- Carries the encoder's magnet on the end of a motor shaft and stops the brake hub from sliding off.
- Shaft end: 15 mm in diameter, with an M6 thread 12 mm deep. It turns both ways at 2,100 rpm.
- The brake hub, bore 15 mm and outside 25 mm, floats on its key and ends 0.4 mm short of the shaft's end. That play must remain.
- Magnet: disc 6 × 2.5 mm, magnetised across.
- The sensor board's face is 12 mm beyond the shaft's end; the magnet should end 2 to 2.5 mm from it.
- For the first 4 mm the brake's body surrounds the part with a 27 mm hole.
- Must come off with common tools; 5,000 a year.

Steel round the magnet would draw its field away from the sensor, so this is brass, turned from hexagon bar. The bar gives the spanner flats for nothing: 17 mm across, and under 20 mm over the corners, well inside the brake's hole.

An M6 stud 10 mm long screws into the shaft. Turning both ways could work a dry thread loose, which would let the hub slide and, within 2.2 turns of 1 mm, run the magnet into the board. So the thread is set with low-strength thread-locking compound, which a spanner breaks without twisting off the 4.7 mm brass neck. A relief 2 mm long under the head lets the face seat squarely on the shaft's end, not on the hub, so the hub keeps its 0.4 mm. The face is 16 mm across after its chamfer and overlaps the 15 mm bore by 0.5 mm all round, which is enough to retain a hub that carries no thrust.

The head is 9.8 mm long, so the magnet ends 2.2 mm from the board. Its pocket is 6.1 mm wide and 2.5 mm deep: flush, on the axis, with 0.05 mm for glue.

CAD program (build123d, mm):

```python
"""Magnet wheel. A hexagon with a stud: it screws into the rotor shaft, keeps the brake hub on its seat and carries the encoder's magnet."""

import math
from build123d import *

STUD_THREAD = 6  # set with low-strength thread-locking compound, as the shaft turns both ways
STUD_L = 10
STUD_RELIEF = 2
MAGNET_WHEEL_FLATS, MAGNET_WHEEL_L, SENSE_MAGNET = 17, 9.8, (6, 2.5)
DOWN = (Align.CENTER, Align.CENTER, Align.MAX)


def tan(angle):
    return math.tan(math.radians(angle))


def level(z):
    return Plane.XY.offset(z)


def hexagon(across_flats):
    with BuildSketch() as outline:
        RegularPolygon(across_flats / 2, 6, major_radius=False)
    return outline.sketch


def half_section(points):
    """The (radius, z) outline of a round piece, ready to revolve about z."""
    with BuildSketch(Plane.XZ) as section:
        with BuildLine():
            Polyline(*points, close=True)
        make_face()
    return section.sketch


def bore(points, y=0):
    """A solid stepped round body, from its (radius, z) outline."""
    with BuildPart() as room:
        revolve(half_section([(0, points[0][1]), *points, (0, points[-1][1])]), Axis.Z)
    return Pos(0, y) * room.part


MAGNET_POCKET_D, STUD_NECK_D, STUD_CHAMFER = SENSE_MAGNET[0] + 0.1, 4.7, 0.7
HEXAGON_FACE_D, HEXAGON_CHAMFER = MAGNET_WHEEL_FLATS - 1, 30

stud, neck, face, drop = STUD_THREAD / 2, STUD_NECK_D / 2, HEXAGON_FACE_D / 2, 2 * tan(HEXAGON_CHAMFER)
with BuildPart() as wheel:
    extrude(hexagon(MAGNET_WHEEL_FLATS), amount=MAGNET_WHEEL_L)
    add(bore([(face, 0), (face + 2, drop), (face + 2, MAGNET_WHEEL_L - drop), (face, MAGNET_WHEEL_L)]), mode=Mode.INTERSECT)
    add(bore([(stud - STUD_CHAMFER, -STUD_L), (stud, STUD_CHAMFER - STUD_L), (stud, -STUD_RELIEF), (neck, -STUD_RELIEF), (neck, 0)]))
    with Locations(level(MAGNET_WHEEL_L)):
        Cylinder(MAGNET_POCKET_D / 2, SENSE_MAGNET[1], align=DOWN, mode=Mode.SUBTRACT)

result = wheel.part
```
